The hub joins a robot's forearm to the reducer that rolls it, and runs in a second bearing. Heights are from the reducer's output face, outward along the roll axis.

- Reducer: recess 40 across, 2.3 deep; eight M4 threads on a 56 circle from 22.5°; dowel 4 at radius 28, 0°.
- Shaft seal 70 × 90 × 10, from 16 to 26.
- Ball bearing 70 × 90 × 10, from 28 to 38, in a fixed sleeve, 97 across, that also ends at 38.
- Forearm: bore 99, its face at 47; six M5 screws on an 89 circle from 30°; dowel 4 at radius 42, 0°.
- A cable tube, 22 outside, is pressed into the centre; its 27 mm collar rests at 13.
- Loads: 298 Nm of tilt, of which the ball bearing takes part with 3 kN; 73 Nm of torque.
- Grease inside the seal. Yearly need: 600.

The hub is a cup: a floor on the reducer, a thin barrel through seal and bearing, and a flange for the forearm.

The M4 heads, 7 mm across on a 56 circle, must go in from the front, so the barrel's bore has to exceed 63 mm. I make it 64. With 70 outside, the wall is 3 mm. Even if the whole 298 Nm passed through it, the stress would be 298 Nm / 9970 mm³ = 30 MPa, so strength asks for no heat treatment. The seal's lip does: it wants a track of at least 30 HRC, and untreated C45, at about 200 HB, has under 20, so the lip would wear a groove and let grease out. Before it is made, the hub must be changed to 42CrMo4 bar, bought hardened and tempered to at least 30 HRC and turned as it comes.

The floor is 13 mm thick and holds the cable tube. Grease stands at its joint with the reducer, and the eight screw holes lead from there into the dry cup, so the joint is laid in anaerobic flange sealant, with a bead round each hole. The flange is 8 mm thick, tapped through for M5, and 98.96 across to centre the forearm. A 75 mm shoulder, 1 mm high, stops the bearing's inner ring and keeps the flange off the fixed sleeve.

Pilot, seal track and bearing seat are turned in one chucking, so they share one axis. A taper at the inner end leads the seal on.

CAD program (build123d, mm):

```python
"""J4 hub; J4 is the roll axis. z runs outward along it, and the reducer's output face lies at z = 142."""

from bisect import bisect
from math import cos, radians, sin, tan
from typing import NamedTuple
from build123d import *

class Pocket(NamedTuple):
    """A machined rectangle from corner lo to corner hi. Without a corner radius it is an open face. band: only its rim is cut, so wide."""
    axis: str
    top: float
    floor: float
    lo: tuple
    hi: tuple
    r: float = 0
    band: float = 0


class Holes(NamedTuple):
    """A hole pattern. kind: drill, ream, sink (flat-bottomed), tap (blind), nut (tapped through), port (mouth tapped)."""
    axis: str
    kind: str
    d: float
    top: float
    floor: float
    points: list


class Turned(NamedTuple):
    """A round piece: (diameter, z) along its outside and along its bore, z rising. edge: chamfer on its corners. groove: (d, from, to) for an O-ring."""
    outside: list
    bore: list = []
    edge: float = 0.5
    groove: tuple = ()


class Wave(NamedTuple):
    """A strain wave unit with crossed roller bearing. Levels run from the ring's input face toward the output."""
    ring: float
    width: float
    output: float
    face: float
    generator: float
    bore: float
    ring_screw: float
    ring_points: list
    output_screw: float
    output_points: list
    dowel: tuple


def polar(r, angle, at=(0, 0)):
    return (at[0] + r * cos(radians(angle)), at[1] + r * sin(radians(angle)))


def ring(pcd, count, first=0.0, at=(0, 0)):
    return [polar(pcd / 2, first + 360 * k / count, at) for k in range(count)]


def grown(lo, hi, r, by):
    """A rounded rectangle, larger by so much all round."""
    return (lo[0] - by, lo[1] - by), (hi[0] + by, hi[1] + by), r + by


PITCH = {3: 0.5, 4: 0.7, 5: 0.8, 6: 1, 8: 1.25, 10: 1.5, 14: 1.5, 16: 1.5}  # ISO 261; M14 and M16 are fine
DRILL_POINT, TAP_RUNOUT, PORT_THREAD = 140, 2, 12  # degrees, pitches, mm
DOWEL, DOWEL_DEPTH = 4, 5  # the pins that clock the links
J4_REDUCER = Wave(90, 18, 70, 28, 49, 21, 4, ring(81, 8, 22.5), 4, ring(56, 8, 22.5), (28, 0))
J4_PILOT = 40
OUTPUT_PILOT_DEPTH = 2
J4_REDUCER_X = 114
FOREARM_ROOT = 189
ROOT_PILOT = 99
ROOT_SCREWS = ring(89, 6, 30)
ROOT_DOWEL = (42, 0)
J4_HUB_X = J4_REDUCER_X + J4_REDUCER.face
J4_BEARING = (70, 90, 10)
J4_BEARING_X = 170
J4_SLEEVE_END = J4_BEARING_X + J4_BEARING[2]
J4_HUB_BACK, J4_HUB_FLOOR, J4_HUB_FLANGE = J4_HUB_X - OUTPUT_PILOT_DEPTH, J4_HUB_X + 13, J4_SLEEVE_END + 1
J4_HUB = Turned([(J4_PILOT - 0.02, J4_HUB_BACK), (J4_PILOT - 0.02, J4_HUB_X), (68.5, J4_HUB_X), (69.9, J4_HUB_X + 1.4), (69.9, J4_BEARING_X - 1), (70.01, J4_BEARING_X),
                 (70.01, J4_SLEEVE_END), (75, J4_SLEEVE_END), (75, J4_HUB_FLANGE), (ROOT_PILOT - 0.04, J4_HUB_FLANGE), (ROOT_PILOT - 0.04, FOREARM_ROOT)],
                [(22, J4_HUB_BACK), (22, J4_HUB_FLOOR), (64, J4_HUB_FLOOR), (64, FOREARM_ROOT)])
J4_HUB_CUTS = {
    "screw holes": Holes("Z", "drill", 4.5, J4_HUB_X, J4_HUB_FLOOR, J4_REDUCER.output_points),
    "reducer dowel hole": Holes("Z", "ream", DOWEL, J4_HUB_X, J4_HUB_X + DOWEL_DEPTH, [J4_REDUCER.dowel]),
    "forearm threads": Holes("Z", "nut", 5, FOREARM_ROOT, J4_HUB_FLANGE, ROOT_SCREWS),
    "forearm dowel hole": Holes("Z", "ream", DOWEL, FOREARM_ROOT, FOREARM_ROOT - DOWEL_DEPTH, [ROOT_DOWEL]),
}


def spot(axis, level, at=(0, 0)):
    """The point at a level along an axis; at holds its other two coordinates, in the order x, y, z."""
    return Vector({"X": (level, *at), "Y": (at[0], level, at[1]), "Z": (*at, level)}[axis])


def facing(side, level=0.0, at=(0, 0)):
    """The place on a face that looks toward side, such as "-Y"."""
    axis = side[1]
    return Plane(spot(axis, level, at), (0, 1, 0) if axis == "X" else (1, 0, 0), spot(axis, int(side[0] + "1"))).location


def side_of(cut):
    return ("+" if cut.top > cut.floor else "-") + cut.axis


def spun(points):
    """A body of revolution about z through (diameter, z)."""
    with BuildPart() as body:
        with BuildSketch(Plane.XZ):
            Polygon(*[(d / 2, z) for d, z in dict.fromkeys(points)], align=None)
        revolve(axis=Axis.Z)
    return body.part


def slab(axis, a, b, lo, hi, r=0.0):
    """A block between levels a and b along axis, its edges along that axis rounded."""
    p, q = spot(axis, min(a, b), lo), spot(axis, max(a, b), hi)
    with BuildPart() as block:
        with Locations((p + q) / 2):
            Box(*(q - p))
        if r:
            fillet(block.edges().filter_by(getattr(Axis, axis)), r)
    return block.part


def hole_profile(holes):
    d, depth = holes.d, abs(holes.top - holes.floor)
    if holes.kind in ("drill", "sink", "nut"):
        return [(0, 0), (d, 0), (d, -depth), (0, -depth)]
    pilot = d - 0.2 if holes.kind == "ream" else round((d - PITCH[d]) * 20) / 20
    if holes.kind == "port":
        depth, end = PORT_THREAD, depth + 0.3
    else:
        end = depth + (1 if holes.kind == "ream" else TAP_RUNOUT * PITCH[d])
    return [(0, 0), (d, 0), (d, -depth), (pilot, -depth), (pilot, -end), (0, -end - pilot / 2 / tan(radians(DRILL_POINT / 2)))]


def cutters(cut):
    """The solids that a machined feature takes away."""
    if isinstance(cut, Pocket):
        whole = slab(*cut[:6])
        return [whole - slab(*cut[:3], *grown(cut.lo, cut.hi, cut.r, -cut.band)) if cut.band else whole]
    if isinstance(cut, Holes):
        hole = spun(hole_profile(cut))
        return [facing(side_of(cut), cut.top, at) * hole for at in cut.points]
    depth = abs(cut.top - cut.floor)
    return [facing(side_of(cut), cut.top, cut.at) * spun([(cut.island, 0), (cut.d + 2 * cut.lead, 0), (cut.d, -cut.lead), (cut.d, -depth), (cut.island, -depth)])]


def machine(*cuts):
    """Cuts faces, seats and holes into the part that is being built."""
    for cut in cuts:
        add(cutters(cut), mode=Mode.SUBTRACT)


def contour(piece):
    """The outside and the bore of a round piece, with its square corners chamfered."""
    bore = piece.bore or [(0, piece.outside[0][1]), (0, piece.outside[-1][1])]
    loop = [Vector(d / 2, z) for d, z in piece.outside + bore[::-1]]
    corners = []
    for before, here, after in zip(loop[-1:] + loop, loop, loop[1:] + loop[:1]):
        come, go = (here - before).normalized(), (after - here).normalized()
        sharp = come.cross(go).Z > 0.9 and here.X > 0
        corners.append([(round(2 * p.X, 3), round(p.Y, 3)) for p in ([here - come * piece.edge, here + go * piece.edge] if sharp else [here])])
    count = len(piece.outside)
    return sum(corners[:count], []), sum(corners[count:], [])[::-1]


def turned(piece):
    outside, bore = contour(piece)
    if piece.groove:
        d, z0, z1 = piece.groove
        k = bisect([z for _, z in outside], z0)
        outside[k:k] = [(outside[k][0], z0), (d, z0), (d, z1), (outside[k][0], z1)]
    return spun(outside + bore[::-1])


with BuildPart() as hub:
    add(turned(J4_HUB))
    machine(*J4_HUB_CUTS.values())

result = hub.part
```
